Along the treble edge of a concert ukulele's fretboard, a light-coloured strip has to cover the raw wood and give the sliding hand a smooth edge; 20,000 are needed a year. The board's edge is 4 mm high and 258.5 mm long from the nut, slanted by 1.5° to the centre line, and the finished width over the strips at the nut is 35 mm for a board 32 mm wide. Eighteen frets of a 381 mm scale cross it in sawn slots 0.6 mm wide and 1.65 deep, with tangs 1.4 mm deep, and the neck below strains slightly under a constant string pull of 150 N.

A plain strip of one section is an extrusion, and ABS cements well and files cleanly together with the frets. It is 1.5 mm thick, which makes up the 35 mm at the nut, and 4 mm high to match the board. It is cut off at 258.5 mm.

The strip is cemented along its whole length, so it follows the neck's small strain without lifting.

The fret slots are sawn through strip and board together, 1.65 mm deep. They line up without any fitting, and 2.35 mm of strip stays whole below them.

The upper outer edge is bevelled at 25° from the vertical, down to 1.4 mm, the foot of the tangs. This takes 0.65 mm off the top and leaves 0.85. The fret ends are filed in the same plane, so the hand meets one smooth slope without wire ends standing out.

CAD program (CadQuery, mm):

```python
"""Treble binding."""

import math
import cadquery as cq

SCALE = 381
FRETS = 18
BOARD_L, BOARD_T, NUT_W, END_W = 260, 4, 35, 49  # over the binding
BINDING_T = 1.5
TANG_H = 1.4
SLOT_W, SLOT_H = 0.6, 1.65  # sawn through board and binding
FRET_BEVEL = 25  # the ends of the frets and the binding's edge lie in one bevel, down to the foot of the tang


def fret_y(n):
    """Fret n, from the nut."""
    return -SCALE * (1 - 2 ** (-n / 12))


BOARD_TAPER = math.degrees(math.atan((END_W - NUT_W) / 2 / BOARD_L))
EDGE_BEVEL = TANG_H * math.tan(math.radians(FRET_BEVEL))


def fret_slots():
    return (
        cq.Workplane("XY", origin=(0, 0, BOARD_T))
        .pushPoints([(0, fret_y(n + 1)) for n in range(FRETS)])
        .box(2 * END_W, SLOT_W, 2 * SLOT_H)
    )


def binding_section(side):
    """The strip's section in x and z, bevelled on that side."""
    x, z = BINDING_T / 2, BOARD_T / 2
    return [(side * u, v) for u, v in ((-x, -z), (x, -z), (x, z - TANG_H), (x - EDGE_BEVEL, z), (-x, z))]


def binding_place(side):
    """From the nut."""
    return cq.Location((side * (NUT_W - BINDING_T) / 2, 0, BOARD_T / 2), (0, 0, 1), side * BOARD_TAPER)


side = 1

slots = fret_slots().val().moved(binding_place(side).inverse)

result = (
    cq.Workplane("XZ")
    .polyline(binding_section(side))
    .close()
    .extrude(BOARD_L - BINDING_T)
    .cut(cq.Workplane(obj=slots))
)
```
